Outer cover for a turning camera fork. It hides both cheeks, sheds rain and goes on last, from above, over the finished camera head. It must come off again for service.

Heights are from the underside of the fixed base, angles from straight ahead.

- Base: 120 mm across, top at 39.5. A lip 113.8 mm across rises from it to 44. The cover turns over both without touching.
- Fork frame: fits within a radius of 54.8 about the pan axis, domed at the top about height 107. Between the cheeks it reaches a radius of 57.5, from height 51 up. It offers two holes for 2.9 mm tapping screws at height 59, at 140 and 220 degrees.
- Camera head: a ball of 115 mm with flat sides 55 mm apart, tilting about a level axis at height 107. It looks ahead, up and over to the rear between the cheeks, which the frame sets 56.4 mm apart.

Expect knocks from door frames and branches. 100 a year.

The cover must pass a ball of 115 mm and still be one piece. So the two cheek covers are joined only low down, by a skirt ring. Between the cheeks the ring's inside is cut to 115.4 mm, and it slides over the head with 0.2 mm all round. About 2.3 mm of wall remains there, thinning to 0.8 mm at the ring's upper edge, where the cove cuts into it. This is the weakest place while the cover is handled. Sintering can miss the 115.4 mm by about 0.3%, or 0.35 mm, and the head has its own error, so the play can vanish: try each cover over its head, and sand the ring's inside where it rubs.

The skirt is 120 mm across, like the base, and starts 0.5 mm above it. It overlaps the base's lip with 0.6 mm of gap, so rain has to climb to get in.

Above the skirt a cove leads into cheeks of 57.5 mm radius with 2.5 mm walls, closed by a half ball. They lie flush with the head. The edges along the opening are blended, so branches slide off. Two screws at the back hold the cover.

Sintered PA12 is tough and needs no tool at 100 a year. It prints upright, which keeps the skirt round.

CAD program (FreeCAD, mm):

```python
"""Dome shell."""

import math
import FreeCAD as App
import Part
from FreeCAD import Vector

BASE_R = 60
SKIRT_Z = 40
SKIRT_H = 10.5
DOME_R, TILT_Z, DOME_WALL = 57.5, 107, 2.5
SLOT_Y = 28.2
SLOT_Z = 58
SLOT_R = 22
SLOT_BLEND = 1
SHELL_SCREW_Z, SHELL_SCREW_TURNS = 59, (140, 220)
CHIN_Z = 52.5
CLEARANCE = {2.2: 2.5, 2.5: 2.9, 2.9: 3.3, 3: 3.4, 4: 4.5}


def polar(r, degrees):
    return r * math.cos(math.radians(degrees)), r * math.sin(math.radians(degrees))


def bore(d, depth, point, way):
    return Part.makeCylinder(d / 2, depth, point, way * -1)


def dome_skin(wall=0.0):
    """The fork's outer body: a skirt, a cove, a cylinder and a half ball; with wall the room in it."""
    r, skirt, top = DOME_R - wall, BASE_R - wall, SKIRT_Z + SKIRT_H
    # the cove leaves the cylinder tangentially and ends on the skirt's rim
    step = skirt - r
    cove_r = (step**2 + 6**2) / (2 * step)
    half = math.atan2(6, cove_r - step) / 2
    apex = Vector(0, 0, TILT_Z + r)
    rim = Vector(skirt, 0, top - wall)
    cove_mid = Vector(r + cove_r * (1 - math.cos(half)), 0, top + 6 - wall - cove_r * math.sin(half))
    cove_top = Vector(r, 0, top + 6 - wall)
    equator = Vector(r, 0, TILT_Z)
    x, z = polar(r, 45)
    edges = Part.makePolygon([apex, Vector(0, 0, SKIRT_Z), Vector(skirt, 0, SKIRT_Z), rim]).Edges
    edges += [
        Part.Arc(rim, cove_mid, cove_top).toShape(),
        Part.LineSegment(cove_top, equator).toShape(),
        Part.Arc(equator, Vector(x, 0, TILT_Z + z), apex).toShape(),
    ]
    return Part.Face(Part.Wire(edges)).revolve(Vector(0, 0, 0), Vector(0, 0, 1), 360)


def chin(low):
    """The strip under the slot; without it the shell passes over the ball."""
    height = SLOT_Z + SLOT_R - low
    strip = Part.makeCylinder(DOME_R + 0.2, height, Vector(0, 0, low))
    return strip.common(Part.makeBox(2 * BASE_R, 2 * SLOT_Y, height, Vector(-BASE_R, -SLOT_Y, low)))


def slot_lip(way, side):
    """What the blend takes off a lip of the slot, level with the tilt axis."""
    r, y, blend = DOME_R + 0.1, SLOT_Y - 0.1, SLOT_BLEND + 0.5
    x = math.sqrt((r - blend)**2 - (y + blend)**2)
    center = Vector(way * x, side * (y + blend), 0)
    outward = Vector(center).normalize()
    inward = Vector(0, -side, 0)
    on_cheek = center + inward * blend
    middle = center + (outward + inward).normalize() * blend
    on_dome = center + outward * blend
    outline = Part.makePolygon([
        on_dome,
        outward * (r + 2),
        Vector(way * (x + 6), side * (y - 1), 0),
        Vector(way * x, side * (y - 1), 0),
        on_cheek,
    ])
    arc = Part.Arc(on_cheek, middle, on_dome).toShape()
    lip = Part.Face(Part.Wire(outline.Edges + [arc]))
    return lip.translated(Vector(0, 0, TILT_Z))


shell = dome_skin().cut(dome_skin(DOME_WALL))
shell = shell.cut(chin(SKIRT_Z))
# clears the space between the cheeks above the ring; the fork frame fills its foot
shell = shell.cut(Part.makeBox(2 * BASE_R, 2 * SLOT_Y, 3 * DOME_R, Vector(-BASE_R, -SLOT_Y, CHIN_Z)))
for side in (1, -1):  # the slot's lips are blended
    for way in (1, -1):
        shell = shell.cut(slot_lip(way, side).extrude(Vector(0, 0, SLOT_Z + SLOT_R - TILT_Z)))
    shell = shell.cut(slot_lip(-1, side).revolve(Vector(0, 0, TILT_Z), Vector(0, 1, 0), 180))
for turn in SHELL_SCREW_TURNS:  # two screws at the back
    way = Vector(*polar(1, turn), 0)
    point = Vector(*polar(BASE_R + 1, turn), SHELL_SCREW_Z)
    shell = shell.cut(bore(6, BASE_R + 1 - DOME_R + 0.5, point, way))
    shell = shell.cut(bore(CLEARANCE[2.9], 8, point, way))

result = shell.removeSplitter()
Part.show(result)
```
